- Carries heat from a motor driver chip to an aluminium cover.
- Chip top: 7 × 5 mm, flat; this is the datum.
- Cover: a pocket of 8.3 × 6.3 mm with 1.65 mm corner radii. Its floor lies 1.6 mm above the datum, its edge 1 mm above.
- Soldering and machining may change that gap by 0.2 mm either way.
- Beside it: a connector stands 0.9 mm from one short side of the chip, its top 0.8 mm above the datum. A rim of the cover comes down to the datum 0.1 mm outside one corner of the pocket.
- Heat: allow 1 W, with no more than 15 K across the gap.
- The chip's solder joints must not be loaded hard, and the part has to come away cleanly when the cover is removed.
- 3,000 a year.

The gap varies, so the filler must be soft and thicker than the gap. I choose filled silicone sheet, 2 mm thick. At the nominal 1.6 mm it is squeezed by a fifth, and at the widest gap, 1.8 mm, it still touches both faces.

Over the chip's 35 mm², a grade of 6 W/m K gives 0.0016 / (6 × 0.000035) = 7.6 K for 1 W, half of what is allowed.

The outline is 8 × 6 mm with 1.5 mm corners. It covers the chip with 0.5 mm to spare along each side, and just covers its corners. It drops into the pocket with 0.15 mm of play. Silicone bulges when pressed, and the open 1 mm below the pocket's edge gives it room on most sides. It may touch the connector, 0.4 mm away, or the cover's rim. That does no harm, since the pad is soft, insulates and can spread to the open sides.

A plain flat outline suits a steel-rule die, which is cheap at this volume. No adhesive is used, so the pad comes away cleanly when the cover is lifted.

CAD program (FreeCAD, mm):

```python
"""Thermal pad. Leads the motor driver chip's heat into the cover."""

import FreeCAD as App
import Part
from FreeCAD import Vector

PAD_W = 6
PAD_L = 8
PAD_T = 2
PAD_CORNER = 1.5

pad = Part.makeBox(PAD_W, PAD_L, PAD_T, Vector(-PAD_W / 2, -PAD_L / 2, 0))
corners = [
    e for e in pad.Edges
    if abs(e.Vertexes[0].Z - e.Vertexes[-1].Z) > PAD_T / 2
]
pad = pad.makeFillet(PAD_CORNER, corners)

result = pad
Part.show(result)
```
